- The shaft carries the drive of a robot's track from a mitre gear to a spur pinion. It turns at up to 50 rpm with 6 N m, 7.5 at peaks.
- Datum: the track's middle, square to the shaft; minus is the mitre side.
- Bearings 12 x 28 x 8 from 28 to 36 mm on both sides, each with a loose 1 mm ring inside it.
- Mitre gear: bore 12, from -11.7 to -27, key 4 x 4 x 12. Its teeth push with 580 N at about -13.
- Pinion: bore 14, from 16.5 to 27, key 5 x 5 x 10.
- The mating mitre gear's front face stands 11.7 mm from this shaft's axis, the tips of its teeth 10 mm.
- Greased, though damp may get in. 60 a year.

The two gears must stay where they mesh, so a 17 mm collar between them gives each a shoulder. It clears the mating mitre gear's front face by 3.2 mm and the tips of its teeth by 1.5 mm.

On the mitre side one 12 mm seat serves gear and bearing, turned to the same fit. On the other side a 14 mm seat carries the pinion, then a 12 mm end the bearing. The pinion's seat stops 0.2 mm short of its face, so that the ring presses on the gear and not on the shaft. The whole is 72 mm long.

The weakest place is under the mitre gear's key, where 9.5 mm of core is left. About 8 N m of bending gives 95 MPa and 7.5 N m of torque 45 MPa in shear, together some 120 MPa. Stainless 303 yields at about 240, turns well and doesn't rust, so no hardening is needed. The shaft is turned, and both keyways are milled from the same side.

The part in FreeCAD (millimetres):

```python
"""Countershaft. It stands on its mitre end: z = 0 lies at -36 from the track's middle, and z runs toward the pinion."""

import FreeCAD as App
import Part
from FreeCAD import Vector

LEAD = 0.5
PINION_W = 10.5
MITRE_FRONT = 11.7
MITRE_BACK = 27
SEAT_D = 14
SHOULDER_D = 17
SPACER_L = 1
KEY = 5
KEY_SINK = 3
PINION_KEY_L = 10
MITRE_KEY = 4
MITRE_KEY_L = 12
MITRE_KEY_SINK = 2.5
B6001 = (12, 28, 8)
GEAR_T = MITRE_BACK  # both gears' outer faces, from the track's middle
SHOULDER_T = GEAR_T + SPACER_L  # the bearings' inner faces
PINION_T = GEAR_T - PINION_W
PRESS = 0.01
SLIP = 0.03
SEAT_T = GEAR_T - 0.2  # the pinion's seat ends short, so that the ring bears on the pinion
GEAR_END = (B6001[0] + PRESS, B6001[2] + SHOULDER_T - SEAT_T)
MITRE_END = (B6001[0] + PRESS, B6001[2] + SHOULDER_T - MITRE_FRONT)  # one k6 seat for the keyed mitre gear and the bearing behind it
COUNTERSHAFT = (MITRE_END, (SHOULDER_D, MITRE_FRONT + PINION_T), (SEAT_D - SLIP, SEAT_T - PINION_T), GEAR_END)
SHAFT_Z = SHOULDER_T + B6001[2]  # from a shaft's end to the track's middle
PINION_KEY_T = (SEAT_T + PINION_T) / 2
MITRE_KEY_T = -(SEAT_T + MITRE_FRONT) / 2


def step_points(steps, edge=LEAD):
    """Radius and height round a row of turned steps, with every outer corner chamfered."""
    points, z = [], 0
    for i, (d, length) in enumerate(steps):
        r = d / 2
        below, above = (steps[j][0] / 2 if 0 <= j < len(steps) else 0 for j in (i - 1, i + 1))
        low, high = (min(edge, (r - other) / 2, length / 3) for other in (below, above))
        points += [(r - low, z), (r, z + low)] if low > 0.1 else [(r, z)]
        z += length
        points += [(r, z - high), (r - high, z)] if high > 0.1 else [(r, z)]
    return points


def length_of(steps):
    return sum(length for _, length in steps)


def turned(steps, edge=LEAD):
    """Half the section of a stepped round piece that stands on z = 0."""
    points = [(0, 0), *step_points(steps, edge), (0, length_of(steps)), (0, 0)]
    return Part.Face(Part.makePolygon([Vector(r, 0, z) for r, z in points]))


def key_outline(length, key=KEY):
    r = key / 2
    h = length / 2 - r
    return Part.Face(Part.Wire([
        Part.LineSegment(Vector(0, r, -h), Vector(0, r, h)).toShape(),
        Part.Arc(Vector(0, r, h), Vector(0, 0, h + r), Vector(0, -r, h)).toShape(),
        Part.LineSegment(Vector(0, -r, h), Vector(0, -r, -h)).toShape(),
        Part.Arc(Vector(0, -r, -h), Vector(0, 0, -h - r), Vector(0, r, -h)).toShape(),
    ]))


def keyseat(z, r=SEAT_D / 2 - KEY_SINK):
    """The middle of the floor of a keyway on the +x side of a shaft."""
    return Vector(r, 0, z)


def mitre_keyseat(z, d=B6001[0]):
    return keyseat(z, d / 2 - MITRE_KEY_SINK)


shaft = turned(COUNTERSHAFT).revolve(Vector(0, 0, 0), Vector(0, 0, 1), 360)
pinion_keyway = key_outline(PINION_KEY_L).translated(keyseat(SHAFT_Z + PINION_KEY_T)).extrude(Vector(KEY, 0, 0))
mitre_keyway = key_outline(MITRE_KEY_L, MITRE_KEY).translated(mitre_keyseat(SHAFT_Z + MITRE_KEY_T)).extrude(Vector(MITRE_KEY, 0, 0))

result = shaft.cut(pinion_keyway).cut(mitre_keyway).removeSplitter()
Part.show(result)
```
